The outer frame of a forklift's load backrest has to keep stacked goods from sliding back over the carriage when the load leans back 5°, which pushes with 2,000 x 9.81 x sin 5° = 1.7 kN. Two legs reach up inside it, with their outer faces 1,044 mm apart and their tops 721 mm above the floor; a cross rod at 728 mm and seven upright slats, 40 mm deep and 133 mm apart, are welded in between. Its front must be flush with the fork shanks, it may be as wide as a 1,200 mm pallet, and its top must stay under 1,120 mm with the forks down, so that the truck can lift under a low bridge. One is needed for each of 150 trucks a year.

The push comes from the front, so the bar should be deep in that direction and thin in the other. Flat bar of 40 x 8 mm, bent the easy way over its thin side, gives exactly that.

One length of S235 makes both uprights and the top. It is bent twice to 70 mm inside radius, so there are no corner welds and no sharp corners to catch wrapping. The hoop is 1,060 mm wide outside, which puts its inner faces 1,044 mm apart, against the legs. It reaches from 630 to 1,042 mm above the floor.

The lower ends overlap the legs by 91 mm for the welds. Above the legs each upright carries half the push, 0.85 kN, at a mean height of 160 mm: 137 N m / 2,133 mm³ = 64 MPa.

The 40 mm depth matches the slats, so goods meet one flat plane.

The model, in CadQuery:

```python
"""Backrest hoop, drawn flat: x to the truck's left from its middle, y up from the floor, z forward from the hoop's rear face."""

import cadquery as cq

BACKREST_Y = 530
BACKREST_Z = (630, 1042)

HOOP_T = 8
HOOP_W = 40
HOOP_R = 70

low, high = BACKREST_Z

inside = (
    cq.Workplane("XY", origin=(0, low, 0))
    .box(2 * (BACKREST_Y - HOOP_T), high - low - HOOP_T, HOOP_W, centered=(True, False, False))
    .edges("|Z and >Y")
    .fillet(HOOP_R)
)

result = (
    cq.Workplane("XY", origin=(0, low, 0))
    .box(2 * BACKREST_Y, high - low, HOOP_W, centered=(True, False, False))
    .edges("|Z and >Y")
    .fillet(HOOP_R + HOOP_T)
    .cut(inside)
)
```
